Each shoulder of a back-support suit has a padded strap, 70 mm wide. This part runs along the top of the pad and carries the pull of an elastic band from the shoulder blade to a buckle on the chest.

What it must do:
- Carry up to 215 N, some 600 times a shift.
- Start at the pad's root, where it is sewn down over the band's anchor.
- Follow the pad over the shoulder, through bends of 39° and 37° at radii of about 75 and 85 mm.
- End at the bar of a side-release buckle socket, about 275 mm from the root along the path. The bar is 4 mm wide, and the slot beside it 39 × 4 mm.
- Stay fixed in length; the adjustment is in the buckle's other half.
- Withstand sweat, rain and rubbing.

Quantity: 600 a year.

The buckle's slot sets the width: 38 mm webbing in 39 mm. Polyester webbing of 1.5 mm carries 215 N at 215 / (38 × 1.5) = 3.8 MPa, far below what it can bear, and it takes up little water.

The end goes up through the slot, over the bar and back onto itself. There it overlaps by 57 mm, one and a half widths, so the box stitch has room for the full load. With 275 mm of path, about 30 mm round the bar and the overlap, the strap is about 360 mm long.

It comes woven to width, so the only work is a straight cut at each end. A hot knife does that and melts the edge so that it can't fray. The flat webbing follows both shoulder bends without shaping.

CAD program (CadQuery, mm):

```python
"""Tension strap. From a band's anchor to the buckle's socket, stitched along the shoulder pad; the pad's front end lies free on the chest panel.
The root end lies at x = 26, not at the origin; from there the strap runs toward +X, with its underside on z = 0 as far as the first bend."""

import math
import cadquery as cq

CLOTH, LINING = 0.5, 0.3  # 600D polyester shell; lining of 210D polyester or mesh
COVERS = CLOTH + LINING
TAPE = 0.4  # edge binding; what crosses a bound edge lies this far above the shell
WEB = 1.5
WEB_W = 38
PLATE = 1
BAR = 3
SEAM_GAP = 0.1  # between a strap and its own return
LAP = 57
PAD_FOAM = 4
BACK_FOAM = BAR
BUCKLE_H, BUCKLE_BAR, BUCKLE_SOCKET = 8.5, 4, 41
BACK_AT = (-250, 781, 14)  # x, z and slope of the back, between the shoulder blades
NAPE_ROWS = [(32, 0), (160, -68)]
SHOULDER_ROWS = [(-420, 748), (-472, 680), (-474, 520)]  # side view
SHOULDER_FOLD, CHEST_FOLD = 70, 80
TENSION_START = 26
SHOULDER_BUCKLE_AT = 98

PAD = PAD_FOAM + COVERS
ON_BACK = BACK_FOAM + PLATE + COVERS + TAPE
ON_ANCHOR = ON_BACK + 2 * WEB + SEAM_GAP  # a band's anchor lies double under the root of a shoulder strap
ON_PAD = PAD + TAPE
RETURN = 2 * WEB + SEAM_GAP

# Side view of the shoulder, with x along the nape and y away from the wearer
x, z, slope = BACK_AT
slope = math.radians(slope)
back = cq.Plane((x, 0, z), (-math.cos(slope), 0, math.sin(slope)), (0, 1, 0))
root, tip = (back.toWorldCoords(row) for row in NAPE_ROWS)
nape = cq.Plane(root, tip - root, (0, 1, 0))
a, b, c = (nape.toLocalCoords(cq.Vector(x, 0, z)) for x, z in SHOULDER_ROWS)
lift = ON_ANCHOR + TAPE
corner = a.x + (lift - a.y) * (b.x - a.x) / (b.y - a.y)

shoulder_angle = math.atan2(a.y - b.y, b.x - a.x)
chest_angle = math.atan2(b.y - c.y, c.x - b.x) - shoulder_angle
shoulder_tangent = SHOULDER_FOLD * math.tan(shoulder_angle / 2)
chest_tangent = CHEST_FOLD * math.tan(chest_angle / 2)

# Up through the slot, back over the bar, and down onto itself, where it is stitched
bar_end = SHOULDER_BUCKLE_AT + BUCKLE_BAR - BUCKLE_SOCKET
up, top, down = bar_end + 1.55 * WEB, BUCKLE_H + 1.4 * WEB, bar_end - BUCKLE_BAR - 2 * WEB
turn = 2 * WEB
slant = math.atan2(top - RETURN, top)
slant_tangent = turn * math.tan(slant / 2)

last_flat = down - top - slant_tangent - chest_tangent
last_radius = CHEST_FOLD + ON_PAD + RETURN
last_angle = (LAP - last_flat) / (last_radius - WEB / 2)

# Angle and underside radius of each fold, positive away from the wearer, and the flat length after it
folds = [
    (-shoulder_angle, -(SHOULDER_FOLD + ON_PAD), math.hypot(b.x - corner, b.y - lift) - shoulder_tangent - chest_tangent),
    (-chest_angle, -(CHEST_FOLD + ON_PAD), up - turn - chest_tangent),
    (math.pi / 2, turn, top - 2 * turn),
    (math.pi / 2, turn, up - down - turn - slant_tangent),
    (slant, turn, math.hypot(top, top - RETURN) - 2 * slant_tangent),
    (-slant, -turn, last_flat),
    (last_angle, last_radius, 0),
]


def flat(length):
    return cq.Workplane("XY").box(length, WEB_W, WEB, centered=(False, True, False))


def bend(angle, radius):
    """A fold that leaves along X and curls toward Z, or away from it if angle and radius are negative."""
    return (
        cq.Workplane("YZ")
        .moveTo(0, WEB / 2)
        .rect(WEB_W, WEB)
        .revolve(math.degrees(abs(angle)), (0, radius), (-math.copysign(1, radius), radius))
    )


def arc(radius, angle):
    """The step along an arc that leaves along X and curls toward Z."""
    return cq.Location((radius * math.sin(angle), 0, radius * (1 - math.cos(angle))), (0, 1, 0), -math.degrees(angle))


root_flat = corner - shoulder_tangent - TENSION_START
strap = flat(root_flat).translate((TENSION_START, 0, 0))
place = cq.Location((TENSION_START + root_flat, 0, 0))
for angle, radius, length in folds:
    strap = strap.union(cq.Workplane(obj=bend(angle, radius).val().moved(place)), clean=False)
    place = place * arc(radius, angle)
    if length:
        strap = strap.union(cq.Workplane(obj=flat(length).val().moved(place)), clean=False)
        place = place * cq.Location((length, 0, 0))

result = strap
```
